A slow shaft turns back and forth through 125 degrees, and two limit switches must open just past the ends of that travel. Please design what works them.

The shaft is 6 mm round here. From its shoulder (z = 0) there are 8 mm to a fixed plate. The switch rollers sit on opposite sides of the shaft, 4.8 mm across and 4 mm wide, from z 2.8 to 6.8. At rest their centres are 14.1 mm from the axis, and their levers allow about 3 mm of lift. Slots let each switch be shifted in or out, to set where it opens. A hard stop ends the motion 5 degrees beyond the travel; a switch must stay open until then.

The gears leave the shaft's angle uncertain by several degrees, so the part has to be set at assembly and then hold. Roller forces are a few newtons. Dry housing, 600 a year.

One lobe serves both switches. Set at half travel, it points midway between the rollers, and at either end it stands 27.5 degrees from one of them.

The base radius of 10 mm clears the resting rollers by 1.7 mm. The lobe's 14.5 mm lifts them by 2.8 mm, within the levers' stroke. Its top spans 17 degrees each side, and straight flanks run from there tangent to the base circle. At the end of travel the roller is on a flank, and the lift still grows up to the hard stop, so the switch cannot close again. Each switch is shifted in its slots until it opens just past its end of the travel.

The 6.03 mm bore turns freely on the shaft until an M4 set screw, opposite the lobe, locks it at any angle. A key would fix the angle that has to stay open. A thickness of 7.5 mm covers the full roller width and leaves 0.5 mm before the plate.

With such light forces plain 6061 aluminium is enough. Lobe and bore are milled in one set-up.

CAD program (build123d, mm):

```python
"""Limit cam. Turns freely on the shaft until it is set, with the shaft at half travel, so it takes up what the mesh of the spur gears leaves."""

import math
from build123d import *

CAM_R, CAM_LOBE_R, CAM_LOBE, CAM_T = 10, 14.5, 17, 7.5
POT_SHAFT = (6, 10.5, 1.5)


def polar(r, angle, x=0.0, y=0.0):
    return x + r * math.cos(math.radians(angle)), y + r * math.sin(math.radians(angle))


def drilled(d, depth, *places):
    """Blind holes down the -z of each place."""
    for place in places:
        add(place * Solid.make_cylinder(d / 2, depth, Plane((0, 0, -depth))), mode=Mode.SUBTRACT)


def ahead(x, y, z, way=1):
    """A place whose z points along +x (way 1) or -x (way -1)."""
    return Pos(x, y, z) * Rot(0, 90 * way, 0)


CAM_BORE, CAM_SCREW = POT_SHAFT[0] + 0.03, CAM_R + 1


def cam_outline():
    """The lobe lies opposite the set screw."""
    ramp = CAM_LOBE + math.degrees(math.acos(CAM_R / CAM_LOBE_R))
    p = [polar(CAM_LOBE_R, 180 - CAM_LOBE), polar(CAM_LOBE_R, 180 + CAM_LOBE), polar(CAM_R, 180 + ramp), polar(CAM_R, 180 - ramp)]
    return Face(Wire([Edge.make_three_point_arc(p[0], (-CAM_LOBE_R, 0), p[1]), Edge.make_line(p[1], p[2]),
                      Edge.make_three_point_arc(p[2], (CAM_R, 0), p[3]), Edge.make_line(p[3], p[0])]))


with BuildPart() as cam:
    extrude(cam_outline(), CAM_T)
    Hole(CAM_BORE / 2)
    chamfer([e for e in cam.edges().filter_by(GeomType.CIRCLE) if e.is_closed], 0.3)
    drilled(4, CAM_SCREW, ahead(CAM_SCREW, 0, CAM_T / 2))

result = cam.part
```
